Upper half of an insulating torch housing; it parts from the lower half at z 0. x runs forward from the holder arm's face.

- Live block inside: 25 mm high, from x −13 to −73, 55 mm wide at the rear.
- Two 18 mm copper tubes leave it level, 17° to each side; their axes cross at x −19.
- Insulating disc: 65 mm wide, x −8 to 0; behind it a 27 mm copper collar.
- Arm: 69 mm foot in front. Two M5 screws at y ±19.4, z 19.4 reach 7.5 mm behind the disc.
- Rear plate at x −93.5: two lobes, 52.6 mm wide, at y ±28.4; M4 screws at y 0, z 13.2 and y ±38, z 17; a 4 mm pin at y 38.5, z 4.5.
- Lower half: M3 screws from below at x −23.5, y ±28.8 and x −81.3, y ±50.9; 4 mm pins at x −50, y ±32.
- Core up to 80 °C, air down to −25 °C. 200 a year, no moulds.

Acetal insulates, machines cleanly and needs no mould, so I mill the shell from solid. Every room for the core opens at the parting face and can be cut from that side.

Acetal moves much more with temperature than copper and brass. The pocket therefore leaves 0.5 mm round the block and 0.1 mm above it, and the tube channels are 19 mm wide for 18 mm tubes. Above the block a second pocket goes up to z 19. Its air gap keeps heat off the outer wall, which is still 4.7 mm thick on the flat.

The disc's recess centres the housing on the arm. The shell's front stands 0.2 mm behind the arm's foot, so the M5 screws clamp the disc and not the thin rim.

All screws end in brass inserts: two M5, three M4 and four M3. Outside, a round collar, a flat waist and two lobes follow the neighbours, joined by 4 mm blends.

The model, in CadQuery:

```python
"""Upper shell."""

import math
import cadquery as cq

SPLAY = 17  # each inlet against the outlet
VERTEX_X = -19
COLLAR_R = 34.5  # housing collar and arm foot
BLEND_R = 4  # hollow blends on arm and housing
FOOT_SCREW_R = 27.5
COLLAR_X, CONE_ANGLE, COLLAR_EDGE_R = -28.5, 35, 3
COLLAR_GAP = 0.2  # to the foot, so that the screws clamp the insulator and not the thin rim
HALF_T = 23.7
WAIST_ANGLE, WAIST_APEX_X = 21, -9.5  # the round flanks' axes, and where they would meet
LOBE_Y, LOBE_R, LOBE_X, LOBE_CONE, LOBE_EDGE_R = 28.4, 26.3, -77, 45, 2
SEAM_X = -93.5
SHELL_SCREWS = [(-23.5, 28.8, 13.5, 20), (-81.3, 50.9, 6.2, 10)]  # x, y to either side, grip in the lower half, length
SHELL_PIN = (-50, 32)
CHANNEL_R, SEAT_ROOM_R = 9.5, 14
POCKET_PLAY, POCKET_GAP = 0.1, 0.5  # over the block, and round it, where the acetal grows and shrinks freely
RELIEF_LEDGE, RELIEF_TOP = 4, 19  # an air gap keeps the block's heat off the outer wall
SEAT_S = 97.5
CENTRE_SCREW_Z = 13.2
CORNER_SCREW = (38, 17)
PLATE_PIN = (38.5, 4.5)
BLOCK_X, BLOCK_T, BLOCK_FRONT_W, BLOCK_S, BLOCK_SIDE, BLOCK_CORNER_R = -13, 25, 32, 52, 13.5, 4
DISC_R = 32.5
DISC_T = 8
INSERT_L = 8
INSERT_ROOM = 1.5
LOCATOR_D = 4
LOCATOR_L = 12
PIN_ROOM = 1
SLIP = 0.1
SIN, COS = math.sin(math.radians(SPLAY)), math.cos(math.radians(SPLAY))
SIDES = (1, -1)


def clock(radius, angle):
    """y, z of a point at an angle from the top."""
    return radius * math.sin(math.radians(angle)), radius * math.cos(math.radians(angle))


FOOT_SCREWS = [clock(FOOT_SCREW_R, 45 + 90 * i) for i in range(4)]
SHELL_SCREW_PLACES = [(x, side * y, grip, length) for x, y, grip, length in SHELL_SCREWS for side in SIDES]
SHELL_PIN_XY = [(SHELL_PIN[0], side * SHELL_PIN[1]) for side in SIDES]
CENTRE_SCREW_YZ = [(0, side * CENTRE_SCREW_Z) for side in SIDES]
CORNER_SCREW_YZ = [(a * CORNER_SCREW[0], b * CORNER_SCREW[1]) for a in SIDES for b in SIDES]


def inlet(side, s=0):
    """On an inlet's axis: z points to the cable, x up."""
    return cq.Plane((VERTEX_X - s * COS, side * s * SIN, 0), xDir=(0, 0, 1), normal=(-COS, side * SIN, 0))


def facing(x, y=0, z=0, way=1):
    """Square to the outlet: z points forward (way 1) or back (way -1), x up."""
    return cq.Plane((x, y, z), xDir=(0, 0, 1), normal=(way, 0, 0))


def under(x, y, z=0):
    """On a shell's parting face, looking out of it."""
    return cq.Plane((x, y, z), xDir=(1, 0, 0), normal=(0, 0, -1))


def bore(place, *steps, lead=0.0):
    """A stepped hole down from a plane, from (diameter, depth) steps, with a lead-in at its mouth."""
    first = steps[0][0]
    profile, top = [(0, 0), (first + 2 * lead, 0)], lead
    for d, depth in steps:
        profile += [(d, -top), (d, -depth)]
        top = depth
    points = [(d / 2, z) for d, z in dict.fromkeys(profile + [(0, -top)])]
    body = cq.Workplane("XZ").polyline(points).close().revolve(360, (0, 0, 0), (0, 1, 0))
    return body.val().moved(place.location)


def insert_hole(place, size, length=INSERT_L):
    return bore(place, (size + 1, length + INSERT_ROOM))


def pin_hole(place, d, depth, fit=0.0):
    return bore(place, (d + fit, depth + PIN_ROOM), lead=0.3)


def above(z):
    """All the space over a height that the housing can take up."""
    return cq.Workplane("XY", origin=(0, 0, z)).box(400, 400, 100, centered=(True, True, False))


def is_crease(part, edge):
    a, b = [f.normalAt(edge.positionAt(0.5)) for f in edge.ancestors(part, "Face")]
    return math.degrees(a.getAngle(b)) > 5


def housing_skin():
    """The outside of one half shell: collar and cone, flat waist with round flanks, two lobes."""
    flank = math.radians(WAIST_ANGLE)
    waist_x = (COLLAR_X + 8, LOBE_X - 3)
    half = [(WAIST_APEX_X - x) * math.tan(flank) + HALF_T / math.cos(flank) for x in waist_x]
    skin = (
        cq.Workplane("XY", origin=(0, 0, -BLEND_R))
        .polyline([(waist_x[0], -half[0]), (waist_x[0], half[0]), (waist_x[1], half[1]), (waist_x[1], -half[1])])
        .close()
        .extrude(HALF_T + BLEND_R)
        .faces(">Z")
        .edges("not |Y")
        .fillet(HALF_T)
    )
    skin = skin.union(
        cq.Workplane("XY", origin=(SEAM_X, 0, -BLEND_R)).box(
            waist_x[1] - SEAM_X, 2 * LOBE_Y, HALF_T + BLEND_R, centered=(False, True, False)
        )
    )
    for y, r, back, edge, angle, edge_r in [(0, COLLAR_R, -COLLAR_GAP, COLLAR_X, CONE_ANGLE, COLLAR_EDGE_R)] + [
        (side * LOBE_Y, LOBE_R, SEAM_X, LOBE_X, LOBE_CONE, LOBE_EDGE_R) for side in SIDES
    ]:
        drop = r / 2
        tip = edge + math.copysign(drop / math.tan(math.radians(angle)), edge - back)
        section = (
            cq.Sketch()
            .polygon([(back, 0), (back, -r), (edge, -r), (tip, drop - r), (tip, 0), (back, 0)])
            .vertices(cq.selectors.NearestToPointSelector((edge, -r, 0)))
            .fillet(edge_r)
        )
        skin = skin.union(
            cq.Workplane("XZ", origin=(0, y, 0)).placeSketch(section).revolve(360, (0, 0, 0), (1, 0, 0))
        )
    skin = skin.intersect(above(-BLEND_R / 2))
    part = skin.val()
    creases = skin.edges().filter(
        lambda e: e.positionAt(0.5).z > 0 and SEAM_X + 1 < e.positionAt(0.5).x < -1 and is_crease(part, e)
    )
    return creases.fillet(BLEND_R).intersect(above(0))


def block_room(inset, height):
    """The junction block's outline, raised: its rear faces stand square to the inlets."""
    x, y = VERTEX_X - BLOCK_S * COS + BLOCK_SIDE * SIN, BLOCK_S * SIN + BLOCK_SIDE * COS
    return (
        cq.Workplane("XY")
        .polyline([(BLOCK_X, -BLOCK_FRONT_W / 2), (BLOCK_X, BLOCK_FRONT_W / 2), (x, y), (VERTEX_X - BLOCK_S / COS, 0), (x, -y)])
        .close()
        .offset2D(-inset, "intersection")
        .extrude(height)
        .edges("|Z")
        .fillet(BLOCK_CORNER_R)
    )


# The parting face is z = 0
shell = housing_skin()

# Rooms for block, contact tubes, neck seat and insulator
shell = shell.cut(block_room(-POCKET_GAP, BLOCK_T / 2 + POCKET_PLAY))
shell = shell.cut(block_room(RELIEF_LEDGE, RELIEF_TOP))
for side in SIDES:
    shell = shell.cut(cq.Workplane(inlet(side, BLOCK_S - 1)).circle(CHANNEL_R).extrude(SEAT_S - BLOCK_S))
shell = shell.cut(
    bore(
        facing(-COLLAR_GAP),
        (2 * DISC_R + SLIP, DISC_T - COLLAR_GAP),
        (2 * SEAT_ROOM_R, -BLOCK_X - COLLAR_GAP),
        lead=0.3,
    )
)

# Inserts for the arm and the rear plate, and the plate's pin
for y, z in FOOT_SCREWS:
    if z > 0:
        shell = shell.cut(insert_hole(facing(-DISC_T, y, z), 5))
for y, z in CENTRE_SCREW_YZ + CORNER_SCREW_YZ:
    if z > 0:
        shell = shell.cut(insert_hole(facing(SEAM_X, y, z, -1), 4))
shell = shell.cut(pin_hole(facing(SEAM_X, *PLATE_PIN, -1), LOCATOR_D, LOCATOR_L / 2, SLIP))

for x, y, grip, length in SHELL_SCREW_PLACES:
    shell = shell.cut(insert_hole(under(x, y), 3, length - grip))
for x, y in SHELL_PIN_XY:
    shell = shell.cut(pin_hole(under(x, y), LOCATOR_D, LOCATOR_L / 2, SLIP))

result = shell
```
